- Seals the lid of a spraying drone's electronics bay against hose water and pesticide mist.
- It lies in a groove 3.0 mm wide and 2.7 mm deep. The groove's centre line is an octagon 264 x 316 mm with corners cut 84 mm along each side, and bends of 10 mm radius.
- The lid presses down with an edge 1.5 mm wide that stops 2.1 mm above the groove's floor.
- Only four M3 screws hold the lid, so the seal must be soft.
- The lid is opened for service many times; the seal has to spring back.
- 5 to 40 °C outdoors, hotter in a parked van.
- 3,000 a year.

The seal runs for almost a metre under four small screws, so solid rubber would bow the lid between them. Closed-cell silicone sponge is soft, takes up no water and recovers well after long squeezing in the heat.

It is 3 mm thick. The lid's edge stops at 2.1 mm, which squeezes it by 30%: enough to follow an uneven rim without flattening the cells.

The strip is 2.8 mm wide in a 3.0 mm groove, so it drops in by hand and the groove's walls keep it under the edge. Its outer and inner bends have radii of 11.4 and 8.6 mm, concentric with the groove.

I cut it as one closed ring on a steel-rule die. Cord would cost less material, but its glued ends make a joint that can leak.

The part in CadQuery (millimetres):

```python
"""Canopy gasket."""

import cadquery as cq

BODY_X, BODY_Y, BODY_CORNER = 132, 158, 84
FOAM_T = 3


def both_sides(right):
    return [*right, *[(-x, y) for x, y in reversed(right)]]


def octagon(x, y0, y1, front, rear):
    return both_sides([(x - front, y0), (x, y0 + front), (x, y1 - rear), (x - rear, y1)])


BODY_PLAN = octagon(BODY_X, -BODY_Y, BODY_Y, BODY_CORNER, BODY_CORNER)


def prism(by):
    """The body plan grown by a margin, with its corners rounded to suit."""
    return (
        cq.Workplane("XY")
        .polyline(BODY_PLAN)
        .close()
        .offset2D(by, "intersection")
        .extrude(FOAM_T)
        .edges("|Z")
        .fillet(10 + by)
    )


gasket = prism(1.4).cut(prism(-1.4))

result = gasket
```
